A pneumatic gripper has to be mounted on a robot's standard tool face, with a suction cup's bracket beside it. The tool face (z = 0) has a 31.5 H7 recess 6 mm deep, four M6 threads on 50 mm at 45°, 10.5 mm deep, and a 6 mm pin on the same circle at 90°, standing 6 mm out. Behind it the wrist is 76 mm across. The gripper's back is 52 x 142 mm, long side toward the pin, with M5 threads at the corners of a 36 x 110 mm rectangle, 11 mm deep. The bracket's two feet, 23 mm wide, need M4 threads 92 mm apart on one long edge, and must not touch the gripper. The wrist gives up to 34 N m, and the whole is washed down. We need 2,000 a year, as light as is practical.

The two bolt patterns don't overlap, so one flat plate can serve both: 142 mm long like the gripper, milled from 6061-T6 and anodised against washing.

Its thickness, 12 mm, comes from the M6 screws. Their heads sink into wells 7 mm deep, so that the gripper lies flat over them, and 5 mm remains to clamp. The M5 screws come from the other side. They lie 55 mm out, beyond the 38 mm radius of the wrist, so a key reaches them from behind with the plate already on the arm.

A 31.42 mm boss, 4 mm long, centres the plate in the recess, and a 6.1 mm hole over the pin sets its angle.

The plate is 54 mm wide. That puts its edge 1 mm proud of the gripper, and the bracket's wide feet rest on the plate alone. Their M4 threads are 9 mm deep at mid thickness, and pass the M5 wells with 2 mm to spare.

CAD program (CadQuery, mm):

```python
"""Gripper adapter."""

import cadquery as cq

PLAY = 0.08
LEAD_IN = 0.5
PITCH = {2: 0.4, 2.5: 0.45, 3: 0.5, 4: 0.7, 5: 0.8, 6: 1, 8: 1.25}
CLEAR = {2: 2.4, 2.5: 2.9, 3: 3.4, 4: 4.5, 5: 5.5, 6: 6.6, 8: 9}
TOOL_RECESS = 31.5
TOOL_CIRCLE = 50
TOOL_PIN = 6
GRIPPER = (52, 142, 33)
ADAPTER, ADAPTER_WIDTH, ADAPTER_PILOT, ADAPTER_SEAT, GRIPPER_HOLES = 12, 54, 4, 5, (36, 110)
BRACKET_HOLES = 92

piece = cq.Workplane("XY").rect(ADAPTER_WIDTH, GRIPPER[1]).extrude(ADAPTER)

# tool
piece = (
    piece.faces(">Z").workplane(origin=(0, 0, 0))
    .polarArray(TOOL_CIRCLE / 2, 45, 360, 4)
    .cboreHole(CLEAR[6], 11, ADAPTER - ADAPTER_SEAT)
)

# pin
piece = (
    piece.faces(">Z").workplane(origin=(0, 0, 0))
    .pushPoints([(0, TOOL_CIRCLE / 2)])
    .hole(TOOL_PIN + 0.1)
)

# gripper
piece = (
    piece.faces("<Z").workplane(origin=(0, 0, 0))
    .rarray(*GRIPPER_HOLES, 2, 2)
    .cboreHole(CLEAR[5], 10, 5)
)

# bracket: M4 threads, 9 deep, with the tap drill running on below
piece = (
    piece.faces(">X").workplane(origin=(0, 0, ADAPTER / 2))
    .pushPoints([(side * BRACKET_HOLES / 2, 0) for side in (-1, 1)])
    .cboreHole(4 - PITCH[4], 4, 9, depth=9 + 3 * PITCH[4])
)

# pilot
piece = (
    piece.faces("<Z").workplane(origin=(0, 0, 0))
    .circle((TOOL_RECESS - PLAY) / 2)
    .extrude(ADAPTER_PILOT)
    .faces("<Z").edges().chamfer(LEAD_IN)
)

result = piece
```
